Above the waist of a medical tower, a front cover has to carry the connector panel and let its wiring through. Take the centre line and the cover's foot as datum; the top plate is 349 mm up.

The corner rails' inner faces are 143 each side. Their slots are 3 wide and 7 deep, open 25.4 behind the front plane and run rearward at 15°.

The panel's centre is 169 up. Its surround, about 243 × 278, bears on the cover with a rim made to follow it, and takes four 4.2 mm screws from behind on a 76 × 220 pattern. Connectors stand in three columns: one on the centre line, the others 46 to 64 mm out, all within 75 mm above or below centre. The middle buttons reach through the cover's plane.

Expect palms hitting the stop button. Quantity: 150 a year.

The outside of a 2 mm sheet, followed forward from the slots at 15°, meets the front plane 52 mm from the centre, which fixes a 104 mm flat and two wings. In 2 mm 5052-H32 that is a laser-cut blank with two creases, then powder coat.

One large opening would pass all the wiring but cut the flat away over half of the cover's height. I cut three windows instead, each 174 mm high, one behind each column of connectors. The middle one is 44 mm wide. The outer ones start 34 mm from the centre and run across the creases to about 75. Two 12 mm bars remain between them and tie the top of the flat to the bottom, where palms push.

The surround's rim covers all three windows. Its screw holes are 4.5 mm and lie in the flat, clear of the openings. The cover is 348.2 mm high, which leaves 0.8 under the top plate.

The part in CadQuery (millimetres):

```python
"""Upper cover."""

import math
import cadquery as cq

THREADS = {3: (0.5, 2.5, 3.4, 2.5), 4: (0.7, 3.3, 4.5, 3), 5: (0.8, 4.2, 5.5, 4), 6: (1, 5, 6.6, 5), 8: (1.25, 6.8, 9, 6), 12: (1.75, 10.2, 13.5, 10)}
SHEET = 2
BEND_R = 2
CASTOR_H = 116
BASE_H = 42
PAD_H = 2
FACET = 15
FRONT_FLAT = 104
TOWER_Z = CASTOR_H + BASE_H + PAD_H
RAIL_L = 1030
RAIL_X = 143
SLOT_DEPTH = 7
SLOT_PLAY = 0.7
TOP_Z = TOWER_Z + RAIL_L
COVER_PLAY = 0.8
WAIST_Z = 841
PANEL_Z = 1010
POD_WINDOW = (152, 174)
POD_MULLION = (22, 34)
POD_SCREWS = (76, 220)
BOTH = (-1, 1)


def sin(angle):
    return math.sin(math.radians(angle))


def cos(angle):
    return math.cos(math.radians(angle))


def tan(angle):
    return math.tan(math.radians(angle))


def polar(r, angle, about=(0, 0)):
    return about[0] + r * cos(angle), about[1] + r * sin(angle)


def clearance(d):
    return THREADS[d][2]


def front_facet(side, y=0):
    """On the outside of a front cover's wing, at its crease."""
    return cq.Plane(
        origin=(side * FRONT_FLAT / 2, y, 0),
        xDir=(cos(FACET), 0, -side * sin(FACET)),
        normal=(side * sin(FACET), 0, cos(FACET)),
    )


def bowed_sheet(flat, reach, height):
    """A cover of three facets, which runs on into the rails' slots; it faces z and stands on y = 0."""
    wing = (reach - flat / 2) / cos(FACET) + SLOT_DEPTH - SLOT_PLAY + SHEET / 2 * tan(FACET)
    edge = polar(wing, -FACET, (flat / 2, 0))
    inner_edge = polar(SHEET, -90 - FACET, edge)
    inner_crease = (flat / 2 - SHEET * tan(FACET / 2), -SHEET)
    right = [inner_crease, inner_edge, edge, (flat / 2, 0)]
    left = [(-x, z) for x, z in reversed(right)]
    return (
        cq.Workplane("XZ")
        .polyline(right + left)
        .close()
        .extrude(-height)
        .edges("|Y")
        .filter(lambda e: abs(e.Center().z + SHEET) < 1e-4)
        .fillet(BEND_R)
        .edges("|Y and >Z")
        .fillet(BEND_R + SHEET)
    )


def window(plane, x, width, reach):
    """A cutter for a rounded window, which reaches to both sides of the plane."""
    outline = cq.Sketch().push([(x, 0)]).rect(width, POD_WINDOW[1]).reset().vertices().fillet(8)
    return cq.Workplane(plane).placeSketch(outline).extrude(reach, both=True)


panel_y = PANEL_Z - WAIST_Z
cover = bowed_sheet(FRONT_FLAT, RAIL_X, TOP_Z - WAIST_Z - COVER_PLAY)

# three windows behind the connector panel
inside = cq.Plane(origin=(0, panel_y, -SHEET), xDir=(1, 0, 0), normal=(0, 0, 1))
cover = cover.cut(window(inside, 0, 2 * POD_MULLION[0], SHEET + 1))
for side in BOTH:
    cover = cover.cut(window(inside, side * FRONT_FLAT / 2, FRONT_FLAT - 2 * POD_MULLION[1], SHEET + 1))
for side in BOTH:
    cover = cover.cut(window(front_facet(side, panel_y), side * 8, POD_WINDOW[0] - FRONT_FLAT - 16, SHEET + 4))

screws = (
    cq.Workplane("XY", origin=(0, panel_y, 0))
    .rarray(*POD_SCREWS, 2, 2)
    .circle(clearance(4) / 2)
    .extrude(-2 * SHEET)
)
cover = cover.cut(screws)

result = cover
```
